A laboratory clamp is tightened by hand through an M8 × 65 hexagon screw, and this part is what the hand turns. Measured from its open rim, the screw's tip stands 31.5 mm out in front and the bearing face of its head lies 33.5 mm behind; the head is 13 mm across flats and 5.3 mm high. The clamp's fixed boss, 20 mm in diameter and 20 mm long, with a 0.8 mm radius at its foot, surrounds the thread, and the rim must be able to reach the wall at its foot. Behind the rim there is 55 mm of room. A wet, gloved thumb must reach 2 N m with no more than 100 N, and users may go to 2.5 N m; the screw must neither turn in the part nor pull out. It is wiped with detergent and 70% ethanol at 5 to 40 °C. Yearly need: 30,000.

A 28 mm barrel is spun between the fingers, and a single wing gives the final torque: pressed squarely 24 mm from the axis, it needs 2,000 / 24 = 83 N, or about 101 N if the thumb gets no grip on its slanted side.

At 30,000 a year, injection moulding in PA6-GF30 straight over the screw's head saves a separate joint. The hexagon carries the torque, and a 2.5 mm ring of plastic under the head stops it pulling out. A round hub on six ribs takes the head at any angle. Under the head an 11 mm recess lets the mould seal on the bearing face, clear of the thread.

The sleeve's bore is 22 mm at the rim and clears the boss by at least 0.8 mm all round, above the radius at its foot. The barrel wall runs from 3.0 mm at the rim to 2.3 mm near the cap. A pocket cores the wing from the open end, which keeps it from becoming a thick lump that sinks.

The part in CadQuery (millimetres):

```python
"""Knob."""

import math
import cadquery as cq

HEAD_FLATS, HEAD_HEIGHT = 13, 5.3  # without its chamfers
SCREW_LENGTH = 65
BACK_R = 14  # of the barrel at the rim, and of the round part of the wing's section
KNOB_LENGTH, KNOB_DRAFT, KNOB_EDGE_R = 41, 1.5, 0.6
WING, WING_R = 30, 1.2
WING_HEIGHT, WING_SLOPE = 10, 32  # where the slope leaves the wing's point, and its rise toward the barrel
WING_WALL, POCKET_R = 3.5, 0.5
SLEEVE_D = 22
CAP_WALL, CORE_DRAFT = 2.5, 0.5
HUB_D, HUB_LENGTH, RIB = 18.5, 7.5, 1.6  # round hub on six ribs, which takes the screw's head at any angle
SHUT_OFF_D = 11  # recess under the head, where the mould seals on its bearing face, clear of the thread
REACH = 31.5  # of the screw's tip beyond the rim


def tan(degrees):
    return math.tan(math.radians(degrees))


def tangent_point(radius, point):
    """Where the line from a point on +y touches the circle."""
    y = radius**2 / point
    return math.sqrt(radius**2 - y**2), y


def teardrop(radius, point, nose):
    """A circle drawn out to a rounded point on +y."""
    x, y = tangent_point(radius, point)
    nose_y = point - nose * point / radius  # centre of the rounding
    nose_x, nose_end = nose * x / radius, nose_y + nose * y / radius
    return (
        cq.Workplane("XY")
        .moveTo(x, y)
        .lineTo(nose_x, nose_end)
        .threePointArc((0, nose_y + nose), (-nose_x, nose_end))
        .lineTo(-x, y)
        .threePointArc((0, -radius), (x, y))
        .close()
    )


def hub_section(inset=0):
    """Hub and ribs, drawn in by the draft."""
    section = cq.Sketch().circle(HUB_D / 2 - inset)
    for angle in (0, 60, 120):
        section = section.rect(SLEEVE_D + 1 - 2 * inset, RIB - 2 * inset, angle)
    return section.clean()


ceiling = KNOB_LENGTH - CAP_WALL
slope = cq.Plane(origin=(0, WING, WING_HEIGHT), xDir=(1, 0, 0), normal=(0, tan(WING_SLOPE), 1))
wing_top = WING_HEIGHT + (WING - BACK_R / 3) * tan(WING_SLOPE)


def above_slope(offset=0):
    return cq.Workplane(slope).workplane(offset=offset).rect(4 * WING, 4 * WING).extrude(WING)


pocket_r = BACK_R - WING_WALL
pocket_point = WING * pocket_r / BACK_R
x, y = tangent_point(pocket_r, pocket_point)
outline = (
    cq.Sketch()
    .polygon([(x, y), (0, pocket_point), (-x, y), (x, y)])
    .circle(SLEEVE_D / 2 + WING_WALL, mode="s")
    .vertices()
    .fillet(POCKET_R)
    .reset()
)
pocket = (
    cq.Workplane("XY")
    .placeSketch(outline)
    .extrude(wing_top, taper=CORE_DRAFT)
    .cut(above_slope(-CAP_WALL))  # the pocket's floor follows the slope
)

wing = (
    teardrop(BACK_R, WING, WING_R)
    .extrude(wing_top, taper=KNOB_DRAFT)
    .cut(above_slope())
    .faces(cq.selectors.DirectionMinMaxSelector(slope.zDir, True))
    .edges()
    .filter(lambda e: e.Center().y > BACK_R / 3 + 0.1)
    .fillet(KNOB_EDGE_R)
)
barrel = (
    cq.Workplane("XY")
    .circle(BACK_R)
    .extrude(KNOB_LENGTH, taper=KNOB_DRAFT)
    .rotate((0, 0, 0), (0, 0, 1), 90)
)
knob = wing.union(barrel).faces("<Z or >Z").edges().fillet(KNOB_EDGE_R)

# sleeve over the body's boss
sleeve = cq.Workplane("XY").circle(SLEEVE_D / 2).extrude(ceiling, taper=CORE_DRAFT)
knob = knob.cut(sleeve).cut(pocket)

# hub and ribs
hub = (
    cq.Workplane("XY", origin=(0, 0, ceiling - HUB_LENGTH))
    .placeSketch(
        hub_section(HUB_LENGTH * tan(CORE_DRAFT)),
        hub_section().moved(cq.Location(cq.Vector(0, 0, HUB_LENGTH))),
    )
    .loft()
)
knob = (
    knob.union(hub)
    .edges()
    .filter(lambda e: abs(e.Center().z - ceiling) < 0.01)
    .fillet(POCKET_R)
)

# seat of the screw's head
seat = cq.Workplane("XY", origin=(0, 0, SCREW_LENGTH - REACH))
head = seat.polygon(6, HEAD_FLATS / math.cos(math.radians(30))).extrude(HEAD_HEIGHT)
shut_off = seat.circle(SHUT_OFF_D / 2).extrude(-HUB_LENGTH)

result = knob.cut(head).cut(shut_off)
```
